- The part runs along the inside of a drone's outer wing panel. It ties the thin upper and lower skins together, so that the upper one doesn't buckle in a 5 g pull-up.
- Datum: the panel's root face, and the leading edge at the root.
- Line: from 56 mm aft at the root to 96 mm aft at 418 mm out.
- Height between the skins: about 28 mm at the root and 20 mm at the outer end.
- Four plywood ribs, 3 mm thick, cross this line. They start at 0, 150, 280 and 415 mm out. Each has a notch 4.4 mm wide and 6 mm deep, open at the top.
- The upper skin is laid on last, in wet adhesive.
- The aircraft is over its mass limit, so every gram counts.
- 200 a year.

Buckling support takes little force but has to be continuous, so a light core does the job better than more ribs. I use rigid closed-cell foam, 4 mm thick, cut by knife. It doesn't soak up water, and both edges give the skins a bonding face. It mustn't go on a laser: much of this foam is PVC, which gives off hydrogen chloride under the beam.

The outline follows the two skins and tapers with them. The lower edge is 0.2 mm over size, and the foam crushes by that much as the panel closes. This keeps contact along the whole length.

The ribs are notched from above, so the web is slotted from below and drops over them. Its slots stop 6 mm under the top edge, and the foam left above them fills the notches. They are 3.6 mm wide for a 3 mm rib, because the web crosses the ribs at 5.5° off square. At both ends the slot runs out into a step, which leaves a lip over the end rib. The finished comb also spaces the ribs during bonding.

The model, in build123d:

```python
"""Wing web A, drawn flat: X runs outward along the web from the panel's root face, Y up from the height of the leading edge,
Z through the foam. At the root, the middle of its thickness lies 56 aft of the leading edge."""

import math
from bisect import bisect
from collections import namedtuple
from build123d import *

SPAN = 2000
PASTE = 0.19
CUT = Mode.SUBTRACT
PLY = 3
MORTISE = 0.2  # play of the slots on the ribs
Panel = namedtuple("Panel", "upper lower root tip sweep length skin ribs spar flap flap_ends hinges horn webs")
WING_UPPER = ((0, 0), (0.4, 0.9), (1.5, 1.9), (5, 3.8), (10, 5.4), (20, 7.2), (30, 7.8), (40, 7.8), (50, 7.3), (60, 6.3), (70, 4.8))
WING_LOWER = ((0, 0), (0.4, -0.8), (1.5, -1.4), (5, -2.2), (10, -2.5), (20, -2.55), (30, -2.3))
CENTRE_HALF = 320
ROOT_CHORD = 292
WING_SKIN = 1.15
SPAR_X = -130
SPAR_Z = 5.5
Web = namedtuple("Web", "x0 y0 x1 y1")  # webs of rigid foam tie the skins together; in the centre panel, 36 apart, they keep the upper skin from buckling up to 6 g
FOAM_T, WEB_LAP, WEB_BREAK = 4, 6, 41  # the last: one web of the centre panel ends so far from the middle
WEB_CRUSH = 0.2  # the foam gives so much as the skins close
CENTRE_WEB_XS, OUTER_RIBS = (-42, -78, -114, -150, -186), (0, 150, 280, 415, 549, 677)
CENTRE = Panel(WING_UPPER, WING_LOWER, root=ROOT_CHORD, tip=ROOT_CHORD, sweep=0, length=2 * CENTRE_HALF, skin=WING_SKIN,
               ribs=(0, 132, 264, 373, 505, 637), spar=(SPAR_X, SPAR_Z, 16), flap=0, flap_ends=(0, 0), hinges=(), horn=0,
               webs=tuple(Web(x, 0, x, CENTRE_HALF - WEB_BREAK if k == 3 else 2 * CENTRE_HALF) for k, x in enumerate(CENTRE_WEB_XS)))
OUTER = Panel(WING_UPPER, WING_LOWER, root=ROOT_CHORD, tip=200, sweep=110, length=SPAN / 2 - CENTRE_HALF, skin=WING_SKIN,
              ribs=OUTER_RIBS, spar=(SPAR_X, SPAR_Z, 14), flap=48, flap_ends=(2, 547), hinges=(35, 172, 345, 515), horn=222,
              webs=tuple(Web(x0, 0, x1, OUTER_RIBS[last] + PLY) for x0, x1, last in ((-56, -96, 3), (-112, -112, 2), (-154, -186, 3))))
PITOT_Y = 262
HOSE_X = -98
HOSE_Z = 5
HOSE = (4, "clear")


def nose_of(panel, y):
    return -panel.sweep * y / panel.length


def chord_of(panel, y):
    return panel.root + (panel.tip - panel.root) * y / panel.length


def foil_side(panel, y, side, off, more=0.0):
    """The upper (1) or lower (-1) line of the section at y, from nose to trailing edge, lying off the ribs' outline, and more so where it is straight."""
    table = panel.upper if side > 0 else panel.lower
    unit = [Vector(-x / 100, 0, z / 100) for x, z in table]
    knots = [math.sqrt(x / 100) for x, _ in table]
    aft = (Vector(-1, 0, 0) - unit[-1]).normalized()
    ends = [Vector(0, 0, unit[1].Z / knots[1]), aft * 2 * knots[-1]]
    ways = [ends[0], *((b - a).normalized() + (c - b).normalized() for a, b, c in zip(unit, unit[1:], unit[2:])), aft]
    normals = [Vector(w.Z, 0, -w.X).normalized() * side for w in ways]
    chord, nose = chord_of(panel, y), Vector(nose_of(panel, y), y, 0)
    points = [nose + p * chord + n * off for p, n in zip(unit, normals)]
    points[-1] += normals[-1] * more
    ends = [Vector(0, 0, points[1].Z / knots[1]), ends[1] * chord]
    return [Edge.make_spline(points, ends, parameters=knots, scale=False), Edge.make_line(points[-1], nose - Vector(chord, 0, 0) + normals[-1] * (off + more))]


def foil_heights(panel, y, x):
    """Bottom and top of the room between the skins at x."""
    share, found = (nose_of(panel, y) - x) / chord_of(panel, y) * 100, []
    for table in ((*panel.lower, (100, 0)), (*panel.upper, (100, 0))):
        k = bisect([p[0] for p in table], share)
        (x0, z0), (x1, z1) = table[k - 1], table[k]
        found.append((z0 + (z1 - z0) * (share - x0) / (x1 - x0)) * chord_of(panel, y) / 100)
    return found


def skin_height(panel, y, x, side):
    """The inside of the upper (1) or lower (-1) skin at x."""
    line = Wire(foil_side(panel, y, side, PASTE))
    return line.intersect(Plane.YZ.offset(x)).vertices()[0].Z


def web_x(web, y):
    return web.x0 + (web.x1 - web.x0) * (y - web.y0) / (web.y1 - web.y0)


def lap_height(panel, web, y):
    """Where a web and the rib whose outer face lies at y meet in their halved joint."""
    return foil_heights(panel, y, web_x(web, y))[1] - WEB_LAP


number = 0
panel = OUTER
number = number

web = panel.webs[number]
stretch = math.hypot(web.x1 - web.x0, web.y1 - web.y0) / (web.y1 - web.y0)
stations = [web.y0 + 0.3 + (web.y1 - web.y0 - 0.6) * k / 4 for k in (range(5) if panel is OUTER else (0, 4))]
edge = lambda side: [(y * stretch, side * min(side * skin_height(panel, y, web_x(web, y) + face * FOAM_T / 2, side) for face in (-1, 1))) for y in stations]
with BuildPart() as comb:
    with BuildSketch():
        Polygon(*((s, z - WEB_CRUSH) for s, z in edge(-1)), *edge(1)[::-1], align=None)
        for y in (y for y in panel.ribs if y < web.y1):
            with Locations(((y + PLY / 2) * stretch, lap_height(panel, web, y + PLY) - 20)):
                Rectangle(PLY + MORTISE + FOAM_T * (web.x0 - web.x1) / (web.y1 - web.y0), 40, mode=CUT)
        if panel is CENTRE and web.x0 > HOSE_X:
            with Locations((CENTRE_HALF + PITOT_Y, HOSE_Z)):
                Circle(HOSE[0] / 2 + 1, mode=CUT)
    extrude(amount=FOAM_T)

result = comb.part
```
